This part holds and cools a 6.7 W LED board at the nose of an inspection drone, where the air may stand still. In flight the rotors' air cools it; in still air a thermistor on the board turns the LEDs down. Measured from the deck at the middle of the lamp's rear face, the 1.2 mm thick board is 49.6 mm wide and 12.6 mm high, with LEDs 10.6 mm up and centred 19.6 mm to each side, a 6 x 2.9 mm socket on its back at 19.5 mm to the left and 3.5 mm up, and a 0.8 mm heat pad behind it; a clear cover closes the front, 3 mm ahead of the board, with M2 screws at (±12.3, 10.5). Two M2 screws come up through the deck, 11.5 mm to each side and 2.25 mm ahead of the datum. A camera 14 mm square, centred 10.5 mm up, stands right behind, looks forward through the lamp with a 9 mm lens, and swings 2 mm into it when tilted. A bumper ends 15 mm ahead; 200 a year.

Still air makes heat the main problem, so the housing is aluminium 6061-T6, milled and black anodised. That alone isn't enough: at 12 W/m²K, its outer surface of about 25 cm² sheds only 0.03 W/K in still air, and even 4 W of heat would warm it by over 130 K. Full light therefore needs the rotors' air; without it, the thermistor must turn the lamp down to about 1.2 W of heat for a rise of 40 K.

It forms two pods, 52 mm wide overall and 15 mm high, with a 16 mm notch between them for the camera's lens. The 5 mm deep pocket takes pad, board and the 3 mm space under the cover. Its walls are 1 mm thick. Outer corners of 2.6 mm radius leave 1.6 mm inside, so a 3 mm cutter gets round.

The floor is 4.5 mm thick. That gives the cover screws their thread and leaves room for the two foot threads from below. Behind the LEDs, three grooves a side, 2.2 mm wide and 3 mm deep, turn it into fins over a 1.5 mm web.

A relief 17 mm wide and 3 mm deep in the back clears the tilting camera by about 1 mm. A slot through the floor takes the socket, whose plug goes in from the rear.

CAD program (CadQuery, mm):

```python
"""Lamp housing. The origin is the brief's datum; x runs to the left, y up and z forward."""

import cadquery as cq

SIDES = (-1, 1)
M2 = 2
M2_CORE = 1.6
SQUEEZE = 0.2  # of the 1 mm heat pad, when fitted
SPACER_L = 3
LAMP_W = 52
LAMP_H = 15
LAMP_R = 2.6
NOTCH_W, NOTCH_FLOOR, LAMP_WALL, LAMP_FLOOR = 16, 5.4, 1, 4.5
LAMP_SCREW_AT = (12.3, 10.5)
LAMP_FOOT_AT, LAMP_FOOT_TAP, LAMP_FOOT_DRILL = 11.5, 4, 5.5
FIN_GROOVES, FIN_GROOVE_W, FIN_DEPTH = (16, 19.5, 23), 2.2, 3
RELIEF_W = 17  # in the back, for the pilot camera's body
LAMP_SOCKET_AT, LAMP_SLOT, LAMP_SLOT_R = (19.5, 3.5), (7, 3.9), 1.1
LAMP_BOARD_T = 1.2
HEAT_PAD_T = 1
LAMP_LEAD_IN = 0.3
LAMP_BOARD_Z = LAMP_FLOOR + HEAT_PAD_T - SQUEEZE
LAMP_DEPTH = LAMP_BOARD_Z + LAMP_BOARD_T + SPACER_L
LAMP_SCREWS = [(s * LAMP_SCREW_AT[0], LAMP_SCREW_AT[1]) for s in SIDES]


def lamp_body():
    """Two pods, and the notch between them through which the pilot camera looks."""
    w, n = LAMP_W / 2, NOTCH_W / 2
    return (
        cq.Workplane("XY")
        .polyline([(-w, 0), (w, 0), (w, LAMP_H), (n, LAMP_H), (n, NOTCH_FLOOR), (-n, NOTCH_FLOOR), (-n, LAMP_H), (-w, LAMP_H)])
        .close()
        .extrude(LAMP_DEPTH)
        .edges("|Z")
        .fillet(LAMP_R)
    )


def lamp_slot():
    """Through the housing's floor, for the socket on the board's back."""
    return (
        cq.Workplane("XY")
        .moveTo(*LAMP_SOCKET_AT)
        .rect(*LAMP_SLOT)
        .extrude(LAMP_FLOOR)
        .edges("|Z")
        .fillet(LAMP_SLOT_R)
    )


housing = (
    lamp_body()
    .faces(">Z")
    .wires()
    .toPending()
    .offset2D(-LAMP_WALL)
    .cutBlind(LAMP_FLOOR - LAMP_DEPTH)
)

grooves = (
    cq.Workplane("XY")
    .pushPoints([(s * x, LAMP_H / 2) for x in FIN_GROOVES for s in SIDES])
    .rect(FIN_GROOVE_W, LAMP_H)
    .extrude(FIN_DEPTH)
)
relief = cq.Workplane("XY").moveTo(0, LAMP_H / 2).rect(RELIEF_W, LAMP_H).extrude(FIN_DEPTH)
screws = cq.Workplane("XY").pushPoints(LAMP_SCREWS).circle(M2 / 2).extrude(LAMP_FLOOR)
housing = housing.cut(grooves).cut(relief).cut(lamp_slot()).cut(screws)

rim = housing.faces(">Z").val().innerWires()[0]
housing = housing.newObject(rim.Edges()).chamfer(LAMP_LEAD_IN)

feet = cq.Workplane("XZ").pushPoints([(s * LAMP_FOOT_AT, LAMP_FOOT_FLOOR) for s in SIDES]) if False else None
for diameter, depth in ((M2, LAMP_FOOT_TAP), (M2_CORE, LAMP_FOOT_DRILL)):
    feet = (
        cq.Workplane("XZ")
        .pushPoints([(s * LAMP_FOOT_AT, LAMP_FLOOR / 2) for s in SIDES])
        .circle(diameter / 2)
        .extrude(-depth)
    )
    housing = housing.cut(feet)

result = housing
```
